This panel is the floor of a bedside table's cabinet. It carries the walls and passes their load to two leg frames below.

Positions are from the panel's centre, x to the front.

- Finished outline 482 mm deep by 500 mm wide, including 1 mm edging all round.
- Two side walls, 15 mm thick, stand flush with the left and right edges. Each has 8 mm dowels at x = 191 and -173, entering 10 mm, and 3.5 x 40 mm countersunk screws from below at x = 159 and -141.
- A 15 mm back wall stands at x = -228.5, with the same screws at y = ±96.
- Each frame's plate bears on the underside up to 190 mm from the centre line. Its M6 bolts are at x = ±150, y = ±91.5 and ±149.5. They enter T-nuts with 7.5 mm barrels, 9 mm long, and 19 x 1.2 mm flanges.
- One wall may press down with 600 N.
- Dry indoor use; the edges and inside are seen.
- 2,000 a year.

The walls stand outside the frame plates, so the panel works as a short cantilever. With 600 N acting 52 mm beyond the plate, a 15 mm board sees 600 x 52 over 480 x 15² / 6, or 1.7 N/mm². MDF bears about 20, so 15 mm faced MDF is enough, and it matches the walls.

The board is sawn to 480 x 498 mm, which leaves room for the edging, and is bored on a CNC router. Dowel holes are 11 mm deep, 1 mm more than the dowels need. The screw holes are 4 mm and countersunk from below, so the heads lie flush.

The T-nuts go in from above. Each has a flat seat 20 mm across and 1.5 mm deep, which sinks the flange 0.3 mm below the floor. The bolts then clamp 13.5 mm of board between flange and plate. The barrel ends 4.5 mm above the underside, so it cannot touch the plate and spoil the clamping.

The model, in CadQuery:

```python
"""Bottom. Origin: on the underside, 9 mm in front of the panel's centre."""

from math import radians, tan
import cadquery as cq

BOTH = (-1, 1)
SIZE = 500
CLEAR = 216
BOARD, BAND = 15, 1
OVERHANG = 18  # of the top, at the front
BACK_INSET = 5
CORE = SIZE - 2 * BAND
CASE_D = SIZE - OVERHANG
CASE_X = -OVERHANG / 2
SIDE_Y = (SIZE - BOARD) / 2
BACK_X = -SIZE / 2 + BACK_INSET + BOARD / 2
DOWEL_D = 8
DOWEL_IN_FACE = 10
DOWEL_FACE_DEEP = DOWEL_IN_FACE + 1
SCREW_HEAD = 7
SCREW_HOLE = 4
CAM_X = (-150, 150)  # the screws under the side walls, in line with the cam fittings at the walls' top
DOWEL_X = (-182, 182)
BACK_SCREW_Y = (-96, 96)
SIDE_DOWELS = [(x, s * SIDE_Y) for s in BOTH for x in DOWEL_X]
BOTTOM_SCREWS = [(x, s * SIDE_Y) for s in BOTH for x in CAM_X] + [(BACK_X, y) for y in BACK_SCREW_Y]
LEAN = 16
FOOT_Y = 210
FOOT_H = 9
PLATE_T = 3
PLATE_IN = 16  # the plate lies inboard of the legs, so that a driver reaches its bolts past the crossbar
PLATE_HOLES = [(x, y) for x in (-150, 150) for y in (-14, 44)]
INSERT_D = 7.5
SEAT_D, SEAT_DEEP = 20, 1.5  # sinks the flange under the cabinet's floor
LEG_TOP = CLEAR - PLATE_T
TILT = tan(radians(LEAN))
PLATE_Y = FOOT_Y - (LEG_TOP - FOOT_H) * TILT - PLATE_IN
INSERTS = [(CASE_X + x, s * (PLATE_Y - y)) for s in BOTH for x, y in PLATE_HOLES]

result = (
    cq.Workplane("XY", origin=(CASE_X, 0, 0))
    .box(CASE_D - 2 * BAND, CORE, BOARD, centered=(True, True, False))
    .faces(">Z")
    .workplane(origin=(0, 0, 0))
    .pushPoints(SIDE_DOWELS)
    .hole(DOWEL_D, DOWEL_FACE_DEEP)
    .faces(">Z")
    .workplane(origin=(0, 0, 0))
    .pushPoints(INSERTS)
    .cboreHole(INSERT_D, SEAT_D, SEAT_DEEP)
    .faces("<Z")
    .workplane(origin=(0, 0, 0))
    .pushPoints(BOTTOM_SCREWS)
    .cskHole(SCREW_HOLE, SCREW_HEAD, 90)
)
```
